This member ties the two side plates of a tracked stair climber together and carries the front of the lift actuator's fork. Measure x from the idler axle and heights from the tracks' underside. The side plates are steel, 3 mm thick, with inner faces 422 mm apart. Two fork plates, 6 mm thick with inner faces 29 mm apart, stand at mid-span on a level 60 mm up; their feet start at x 204. A second cross member begins at x 302 and shares the fork. Stay at least 20 mm above the tracks' underside. At the actuator's full 15 kN your member gets 4.3 kN downwards and 1.8 kN horizontally, both through the fork plates. It works outdoors in the wet and will be painted with the frame. We need 200 a year.

Bending at mid-span decides this one. I take square tube, 30 × 30 × 2, with its top at 60 and its underside at 30. With the ends taken as pinned, each fork plate acts 193 mm from the nearer side plate. The downward load then gives 416 N m and the horizontal one 174. On a section modulus of about 1,870 mm³ that adds up to 315 MPa at most, at the corner.

S235 would yield there, so the tube is S355. The welded ends will lower the figure, but I don't count on them.

The tube is sawn square to 422 mm, with no holes or notches. The fork plates stand on its flat top and the ends butt against the side plates, so the weld jig needs nothing more from it.

CAD program (CadQuery, mm):

```python
"""Front cross tube. Here x runs along the tube, across the machine, from one side plate; y = z = 0 is the tube's axis, which lies 215 from the idler axle and 45 above the tracks' underside."""

import cadquery as cq

INNER_Y = 211
FRONT_TUBE = (200, 30, 30, 30, 2)


def tube_corner(wall):
    return min(1.5 * wall, 3)


def box_tube(w, h, wall, length):
    """Tube along x, w wide in y and h high in z."""
    part = cq.Workplane("YZ").rect(w, h).extrude(length).edges("|X").fillet(tube_corner(wall))
    bore = cq.Workplane("YZ").rect(w - 2 * wall, h - 2 * wall).extrude(length)
    if tube_corner(wall) > wall:
        bore = bore.edges("|X").fillet(tube_corner(wall) - wall)
    return part.cut(bore)


result = box_tube(*FRONT_TUBE[2:], 2 * INNER_Y)
```
